An anti-roll bar links the two sprung wheels of a small robot. Each end of the bar turns in a plain bush, and this part holds the bush above the base plate.

Datum: the plate's top, and the upright plane on which the bush's flange bears, facing the robot's middle.
- Bar axis: level, square to that plane, 53 mm above the plate.
- Bush: 14 mm outside, shank 8 mm long pointing outboard, flange 20 mm.
- Base plate: two M5 threads, 22 mm outboard of the datum plane and 9 mm to each side of the bar.
- Free room: 28 mm to each side of the bar's axis.
- Load: 150 N up or down at the bush, while the bar rocks about 10° each way.
- Dust and some damp from wet floors.

Both ends of the bar need one: 3,000 a year.

A bush 53 mm above a plate, with a modest load, asks for no more than an angle. It is cut from 3 mm mild steel and bent once, then zinc plated against damp.

- The upright leg is 67 mm tall, which leaves 7 mm of metal above the bore. The bore is reamed to 14 mm, because a laser-cut edge is too rough and tapered to seat a bush.
- The foot turns outboard to the two threads and is 31 mm long. Its 6.2 mm holes give M5 screws 1.2 mm of play, so the two bores can be lined up on the bar before tightening.
- Width 36 mm: when the bar lifts, the foot bends at the screws. 150 × 20.5 N mm on a section of (36 − 12.4) × 3² / 6 = 35 mm³ gives 87 MPa, against a yield of 235.

The shape is symmetrical about the bar, so one part serves both ends.

The model, in build123d:

```python
"""Roll bracket."""

import math
from build123d import *

CLEARANCE = 25
PLATE_T = 6
DECK_T = 3
PLATE_TOP = CLEARANCE + PLATE_T
ROLL_Z = 84
ROLL_D = 12
ROLL_BRACKET_W = 36
ROLL_BRACKET_HOLES = [(22, -9), (22, 9)]


def tan(angle):
    return math.tan(math.radians(angle))


def pin(at, way, d, length, taper=0):
    """A round boss or core pin from a point along a direction; it widens by taper degrees."""
    plane = Plane(at, z_dir=way)
    return Solid.make_cone(d / 2, d / 2 + length * tan(taper), length, plane) if taper else Solid.make_cylinder(d / 2, length, plane)


RIGHT = (1, 0, 0)


def holes(*sets):
    """A sketch of round holes from (diameter, places) pairs; tapped holes stand at their major diameter."""
    with BuildSketch() as sketch:
        for d, places in sets:
            with Locations([tuple(p)[:2] for p in places]):
                Circle(d / 2)
    return sketch.sketch


def folded(points, t):
    """The section of bent sheet: one skin runs through the points, the metal lies to their left, and the inner radius is t."""
    skin = [Vector(p) for p in points]
    ways = [(b - a).normalized() for a, b in zip(skin, skin[1:])]
    lefts = [Vector(-w.Y, w.X) for w in ways]
    other = [p + (m + n) * (t / (1 + m.dot(n))) for p, m, n in zip(skin, [lefts[0], *lefts], [*lefts, lefts[-1]])]
    with BuildSketch() as sketch:
        Polygon(*skin, *other[::-1], align=None)
        for k in range(1, len(skin) - 1):
            radii = (2 * t, t) if ways[k - 1].cross(ways[k]).Z > 0 else (t, 2 * t)
            for corner, radius in zip((skin[k], other[k]), radii):
                fillet(sketch.vertices().sort_by_distance(corner)[0], radius)
    return sketch.sketch


high = ROLL_Z - PLATE_TOP
with BuildPart() as part:
    extrude(Plane.XZ * folded([(0, high + 14), (0, 0), (ROLL_BRACKET_HOLES[0][0] + 9, 0)], DECK_T), ROLL_BRACKET_W / 2, both=True)
    extrude(holes((6.2, ROLL_BRACKET_HOLES)), DECK_T, mode=Mode.SUBTRACT)
    add(pin((0, 0, high), RIGHT, ROLL_D + 2, DECK_T), mode=Mode.SUBTRACT)

result = part.part
```
